Datum: the wheel's underside, z 0, on its own axis; mm.
- Job: second reduction in a servo, 5:1. It is driven by a pinion and turns another that is pressed into it. That second pinion runs on a fixed pin.
- Driving pinion: 10 teeth, module 0.3, shift +0.5, axis 9.0 away, z -0.4 to 1.9.
- Pressed-in pinion: enters from above to a shoulder at z 5.9, with a 5.0 spigot of stub teeth, 1.9 long. Above the shoulder its teeth are 5.55 across.
- Fixed pedestal inside the wheel: 6.8 across up to z 1.2, then 4 across up to z 4.0.
- Another pinion, 5.85 across, turns 9.0 away from z 1.9 up. A wheel passes overhead at z 6.3.
- Stall torque 0.106 N·m; 620 rpm running free.
- Greased, some dust. 50,000 a year.

A pedestal fills the middle of this gear, so it becomes a hat: teeth at the brim, a hollow hub, and a web on top for the pinion. I turn it from brass C360, ream it and hob the teeth.

For 5:1 it has 50 teeth at module 0.3. A shift of -0.5 answers the pinion's +0.5 and keeps the 9.0 mm centres, with a tip diameter of 15.3 mm. At stall the teeth carry 0.106 / 0.0075 = 14 N. On a 1.5 mm face, with a form factor of 0.28, that is about 110 MPa at the root, which brass stands.

The hub is 7.6 mm inside, 0.4 mm a side clear of the pedestal, and 10.6 mm outside, 0.8 mm clear of the neighbouring pinion. The web is 1.9 mm thick, with a plain 4.97 mm hole. The stub teeth press into it by 0.03 mm at any angle, so nothing needs lining up. The hole's mouth is chamfered out to only 5.2 mm, which leaves a flat 0.175 mm wide under the pinion's 5.55 mm teeth. With a mouth of 5.6 mm the shoulder finds no flat, and its corners land on the cone 0.025 mm low, where they can dig in.

The part in FreeCAD (millimetres):

```python
"""Second wheel."""

import math

import FreeCAD as App
import Part
from FreeCAD import Vector

DECK_Z = 23.5
PEDESTAL_Z = 29.3


class Gear:
    def __init__(self, module, teeth, shift, tip_d, face, thinned=0.02):
        self.module = module
        self.teeth = teeth
        self.shift = shift
        self.tip_d = tip_d
        self.face = face
        self.thinned = thinned  # its share of the backlash


WHEEL_1 = Gear(0.3, 50, -0.5, 15.3, 1.2, 0.04)
WHEEL_2 = Gear(0.3, 50, -0.5, 15.3, 1.5, 0.04)
LARGE_SPIGOT_D = 5
HUB_D, HUB_ROOM_D, HUB_WEB = 10.6, 7.6, 1.9  # gear 2 is a hat over the pedestal
PRESSURE_ANGLE = 20
SPIGOT_PRESS = 0.03
GEAR_GAP = 0.4
BREAK = 0.1  # at the hole's mouth: leaves a flat for the pinion's shoulder
LEAD_IN = 0.3
SEAT_PROUD = 0.2
WHEEL_1_Z = DECK_Z + SEAT_PROUD
PINION_1_Z = WHEEL_1_Z + WHEEL_1.face
WHEEL_2_Z = PINION_1_Z + GEAR_GAP
PINION_2_Z = PEDESTAL_Z + HUB_WEB
HUB_H = PINION_2_Z - WHEEL_2_Z


def polar(r, degrees):
    return Vector(r * math.cos(math.radians(degrees)), r * math.sin(math.radians(degrees)), 0)


def root_d(gear):
    return gear.module * (gear.teeth - 2.5 + 2 * gear.shift)


def tooth_gaps(gear):
    """The gaps between involute teeth, with one tooth on +x."""
    alpha = math.radians(PRESSURE_ANGLE)
    pitch_r = gear.module * gear.teeth / 2
    base_r, root_r, outer_r = pitch_r * math.cos(alpha), root_d(gear) / 2, gear.tip_d / 2 + 0.01
    thickness = gear.module * (math.pi / 2 + 2 * gear.shift * math.tan(alpha)) - gear.thinned

    def involute(angle):
        return math.tan(angle) - angle

    def flank(r):
        half_tooth = thickness / 2 / pitch_r + involute(alpha) - involute(math.acos(min(1, base_r / r)))
        return polar(r, 180 / gear.teeth - math.degrees(half_tooth))

    def spline(points):
        curve = Part.BSplineCurve()
        curve.interpolate(points)
        return curve.toShape()

    upper = [flank(root_r + (outer_r - root_r) * k / 4) for k in range(5)]
    lower = [Vector(p.x, -p.y, 0) for p in upper]
    outside = Vector(outer_r + gear.module, 0, 0)
    gap = Part.Face(Part.Wire([
        spline(upper),
        Part.LineSegment(upper[-1], outside).toShape(),
        Part.LineSegment(outside, lower[-1]).toShape(),
        spline(lower),
        Part.Arc(lower[0], Vector(root_r, 0, 0), upper[0]).toShape(),
    ]))
    return [
        gap.rotated(Vector(0, 0, 0), Vector(0, 0, 1), (k + 0.5) * 360 / gear.teeth)
        for k in range(gear.teeth)
    ]


wheel = Part.makeCylinder(WHEEL_2.tip_d / 2, WHEEL_2.face)
hub = Part.makeCylinder(HUB_D / 2, HUB_H)
top_edges = [e for e in hub.Edges if e.CenterOfMass.z > HUB_H - LEAD_IN]
hub = hub.makeChamfer(LEAD_IN, top_edges)
part = wheel.fuse(hub).removeSplitter()

part = part.cut(Part.makeCylinder(HUB_ROOM_D / 2, HUB_H - HUB_WEB))
part = part.cut([gap.extrude(Vector(0, 0, WHEEL_2.face)) for gap in tooth_gaps(WHEEL_2)])

part = part.cut(Part.makeCylinder((LARGE_SPIGOT_D - SPIGOT_PRESS) / 2, HUB_H))
sink_r = LARGE_SPIGOT_D / 2 + BREAK
part = part.cut(Part.makeCone(0, sink_r, sink_r, Vector(0, 0, HUB_H - sink_r)))

result = part.removeSplitter()
Part.show(result)
```
